Background: a subsea gripper has two opposed fingers, each made of two equal claws side by side. Design the claw.

Positions are given with the gripper shut, from its centreline and its mounting face.

- Pivot: 14 mm out, 68 mm forward. A 4 mm pin turns in the palm's bushes and must be fixed in the claw.
- Link pin: 3 mm, 30 mm out and 51 mm forward. It is fixed in the links, and the claw turns on it.
- One finger's claws each have a slot 5.5 mm wide between link and palm. The other finger's two claws share 12.4 mm between their links.
- The opposing finger lies in other planes, so tips may pass each other.
- From shut, each claw swings out about 31°. Objects up to 70 mm across must enter, and soft ones should not be crushed.
- Grip: 70 N at a finger's tip, shared by its two claws.
- Seawater and sand; no coating can be relied on.
- Twenty a year.

A flat outline holds every function, so the claw is laser cut from 5 mm stainless 316, which fits the 5.5 mm slot with room to move. It resists seawater even where sand wears its blackened surface.

The blade is a curved hook that ends 82 mm ahead of the pivot. Shut, the two fingers enclose a space about 60 mm wide, so a soft animal up to that width is caged and not squeezed. One 70 mm across would be squeezed by 10 mm, so for it the claws must be stopped about 7° short of shut; their tips, then about 15 mm apart, still cage it. Each tip runs 2 mm past the centreline, so opposing tips overlap. Swung out 31°, the tips stand about 80 mm apart.

The blade narrows from about 13 mm near the pivot to 3 mm at the tip. With 35 N at the tip, the bending stress stays near 20 MPa along it: at mid-length, 35 × 40/(5 × 9.4²/6) = 19 MPa.

The pivot hole is 3.98 mm, a press fit on its pin. The link hole is 3.03 mm, so the claw turns freely there. The laser holds such holes only to about 0.1 mm, too coarse for either fit, so both are cut undersize and reamed.

CAD program (build123d, mm):

```python
"""Claw. Drawn shut, with the gripper's axis along y."""

from build123d import *

CLAW_TIP = 150
CLAW_PIVOT = (14, 68)
CLAW_TAIL = (30, 51)
CLAW_T = 5
X, Y, Z = Vector(1, 0, 0), Vector(0, 1, 0), Vector(0, 0, 1)
UP = (Align.CENTER, Align.CENTER, Align.MIN)
CUT = Mode.SUBTRACT
MIDDLE = [(0, 0)]


def face(origin, normal=Z, across=None):
    """A work plane by its outward normal."""
    normal = Vector(normal).normalized()
    across = Vector(across) if across is not None else (Y if abs(normal.X) > 0.9 else X)
    return Plane(Vector(origin), x_dir=across - normal * across.dot(normal), z_dir=normal)


def top(z):
    return face((0, 0, z))


def places(plane, spots=MIDDLE):
    return [plane.location * Pos(*spot) for spot in spots]


def boss(plane, d, height, spots=MIDDLE, mode=Mode.ADD):
    with Locations(*places(plane, spots)):
        Cylinder(d / 2, height, align=UP, mode=mode)


def bored(plane, d, depth, spots=MIDDLE):
    """Through or flat-bottomed holes, down from a face."""
    boss(plane.offset(-depth), d, depth, spots, CUT)


heel, throat, tip = (18.5, 63), (9.5, 73), [(-2, CLAW_TIP), (-2, CLAW_TIP - 3)]
with BuildPart() as piece:
    with BuildSketch():
        SlotCenterPoint((Vector(CLAW_PIVOT) + Vector(CLAW_TAIL)) / 2, CLAW_TAIL, 10)
        with Locations(CLAW_PIVOT):
            Circle(7)
        with BuildLine():
            ThreePointArc(heel, (39, 112), tip[0])
            Line(*tip)
            ThreePointArc(tip[1], (30, 111), throat)
            Line(throat, heel)
        make_face()
    extrude(amount=CLAW_T, dir=Z)
    bored(top(CLAW_T), 3.98, CLAW_T, [CLAW_PIVOT])
    bored(top(CLAW_T), 3.03, CLAW_T, [CLAW_TAIL])

result = piece.part
```
